One small M5 hand knob is to serve two places on a camera slider, so 2,000 a year.

First place: it presses a gear down on its shaft. Measure from the gear's end, a ring of 8 mm bore and 14 mm outside diameter. The shaft's thread runs from 1 to 7.5 mm above it. The gear case's top lies 0.5 mm below, with a 14.6 mm hole round the gear that should be covered against dirt. A wound lead passes 9.9 mm from the axis, from 7.7 mm up. The gear pushes up with as much as 200 N, and fingers alone must hold it.

Second place: it turns the carriage's lock screw, an M5 stud of which 6.8 mm enters the knob. The screw must press with at least 130 N.

Fingers set the size. For 200 N, at a friction of 0.15, the M5 thread itself needs about 0.10 N m. The foot rubs on the gear's end at a mean radius of 5.5 mm, which adds 0.15 x 200 x 0.0055 = 0.17 N m. The sum of 0.27 N m is 18 N at each of two fingertips on a 15 mm knob, which fingers can still give. The lock needs less. A 15 mm diameter also covers the 14.6 mm hole and leaves 2.4 mm to the lead.

The knob is turned from 6061 bar and threaded right through, so one piece fits both the shaft and the lock's stud. It is 14 mm high. The knurled head takes the top 6 mm, which lifts the fingers 8.5 mm clear of the gear case.

Below the head is an 11 mm neck, flared at 45° to the foot. The foot's 0.6 mm chamfer leaves a flat face 13.8 mm across, which bears on nearly the whole of the gear's end.

CAD program (build123d, mm):

```python
"""Thumb nut. A knurled head on a flared foot; in red, it is the knob of the carriage's lock. The knurl is not drawn."""

from build123d import *

THUMB_NUT_D, THUMB_NUT_H, THUMB_NUT_NECK = 15, 14, (11, 3.5, 6)  # neck: diameter, from, to
CASE_EDGE = 0.6


def turned(points):
    """A solid of revolution about z, from its outline as (radius, z)."""
    with BuildPart() as part:
        with BuildSketch(Plane.XZ):
            Polygon(*points, align=None)
        revolve(axis=Axis.Z)
    return part.part


def disc_outline(d, z0, z1, edge):
    """The rim of a turned disc with both edges chamfered."""
    return [(d / 2 - edge, z0), (d / 2, z0 + edge), (d / 2, z1 - edge), (d / 2 - edge, z1)]


def thumb_nut_neck():
    """From under the head down to the foot."""
    d, low, high = THUMB_NUT_NECK
    flare = (THUMB_NUT_D - d) / 2
    return [(THUMB_NUT_D / 2, high + flare), (d / 2, high), (d / 2, low), (THUMB_NUT_D / 2, low - flare)]


disc = disc_outline(THUMB_NUT_D, 0, THUMB_NUT_H, CASE_EDGE)

result = turned([(2.5, 0), *disc[:2], *reversed(thumb_nut_neck()), *disc[2:], (2.5, THUMB_NUT_H)])
```
